Two thin cables leave a small instrument through its side wall, and this part has to hold them there so that a tug never reaches the solder joints inside. One is a 1.8 mm coax at 150 V, the other a 1.4 mm screened sensor cable; both have their jackets etched so that epoxy takes, and get glued in.

The wall is aluminium, 6 mm thick, with a plain 5 mm hole square to its outer face. The hole's axis is 3.8 mm above the surface the instrument stands on. Outside, an adhesive-lined heat-shrink tube covers the part and runs on over the cables. It is supplied with a 6.4 mm bore, shrinks to 2.1, and is 18 mm long from the wall. No sharp edge may reach a jacket. Indoor use, 300 pieces a year.

Glue does the holding, so the shape gives it area. A stub of 4.9 mm in the 5 mm hole leaves a 0.05 mm bond line, and its 6 mm length gives about 90 mm² of bond. A 0.2 mm lead-in helps it enter. The shoulder against the wall sets the depth.

Side by side the cables measure 3.2 mm, and the 3.5 mm bore takes them with room for epoxy. Both mouths are broken by 0.1 so that they don't cut the jackets.

Outside, the barrel is 6 mm across, which slides into the 6.4 mm tube and stays 0.8 mm above the standing surface. After 6.7 mm it drops to a 4.4 mm nose ending at 10.2. The tube can then step down towards the cables. That step faces outwards and doesn't stop the tube from being pulled off; its adhesive lining does.

Brass C360 turns cleanly at these thin walls, 0.45 mm at the nose. Stub, barrel and bore come from the bar, and the nose is turned in a second set-up.

The model, in build123d:

```python
"""Cable ferrule. Its shoulder is at z = 0, with the stub below."""

from build123d import *

WIDTH = 30
POCKET = (22, 14)
POCKET_X = -2
PORT_D = 5
SLEEVE_STEPS = [(6.6, 0, 7), (5, 7.8, 10.5), (4, 11.6, 18)]  # diameter, from, to
SLEEVE_WALL = 0.3
BARREL_D, NOSE_D = (d - 2 * SLEEVE_WALL for d, _, _ in SLEEVE_STEPS[:2])
BARREL_L, FERRULE_L = (end - SLEEVE_WALL for _, _, end in SLEEVE_STEPS[:2])
STUB_D, LEAD_IN = PORT_D - 0.1, 0.2  # bonded into the port with epoxy
FERRULE_BORE, FERRULE_BREAK = 3.5, 0.1
STUB_L = (WIDTH - POCKET[0]) / 2 - POCKET_X

steps = [(STUB_D, -STUB_L, 0), (BARREL_D, 0, BARREL_L), (NOSE_D, BARREL_L, FERRULE_L)]
with BuildPart() as ferrule:
    for d, start, end in steps:
        with BuildSketch(Plane.XY.offset(start)):
            Circle(d / 2)
        extrude(amount=end - start)
    rims = ferrule.edges().filter_by(GeomType.CIRCLE).group_by(Axis.Z)
    chamfer(rims[0], LEAD_IN)
    Hole(FERRULE_BORE / 2)
    rims = ferrule.edges().filter_by(GeomType.CIRCLE).group_by(Axis.Z)
    mouth, shoulder = rims[0].sort_by(SortBy.RADIUS)[0], rims[-2].sort_by(SortBy.RADIUS)[-1]
    chamfer([mouth, shoulder, *rims[-1]], FERRULE_BREAK)

result = ferrule.part
```
